Each battery pack of a spraying drone slides onto a blade connector. We need a seal that keeps water off the blades while the pack is home.

- Datum: the connector's flat sealing land, 28.5 × 17 mm with 3 mm corners.
- The blade housing stands up through the middle of the land. It is 24 × 12 mm with 1 mm corners.
- With the pack home, its flat sealing face stops 2.1 mm above the land. The opening in that face is 24.4 × 12.4 mm.
- The latch can spare about 12 N per pack to squeeze the seal.
- The seal stays on the connector when the pack is pulled out.
- Expect rain, spray and frequent pack changes.

Quantity: 120 a year.

The small closing force decides this part. A solid rubber gasket would need far more than 12 N, so I use soft closed-cell foam with an adhesive back. Open-cell foam would be softer still, but at 30% squeeze it soaks up water and passes it to the blades. It is cut from sheet, which needs no tool at 120 a year.

The outline follows the land, 28.5 × 17 mm with 3 mm corners. The opening is 24 × 12 mm, so the blade housing locates it. That leaves a band 2.25 mm wide at the ends and 2.5 mm along the sides.

The foam is 3 mm thick. In the 2.1 mm gap it is squeezed by 0.9 mm, or 30%. The pack's face presses on about 174 mm² of it, so 12 N gives 69 kPa. The foam grade must reach 30% at or below that pressure, or the pack will not sit home.

The model, in FreeCAD:

```python
"""Connector gasket. The pack squeezes it round the blades."""

import FreeCAD as App
import Part
from FreeCAD import Vector

PACK_PLUG = (24, 12)
PLUG_GASKET_T = 3


def pad(width, height, radius, thickness):
    """A rounded rectangular block, centred on the origin and standing on XY."""
    block = Part.makeBox(width, height, thickness, Vector(-width / 2, -height / 2, 0))
    corners = [e for e in block.Edges if e.BoundBox.ZLength > thickness / 2]
    return block.makeFillet(radius, corners)


outside = pad(PACK_PLUG[0] + 4.5, PACK_PLUG[1] + 5, 3, PLUG_GASKET_T)
opening = pad(*PACK_PLUG, 1, PLUG_GASKET_T)

result = outside.cut(opening)
Part.show(result)
```
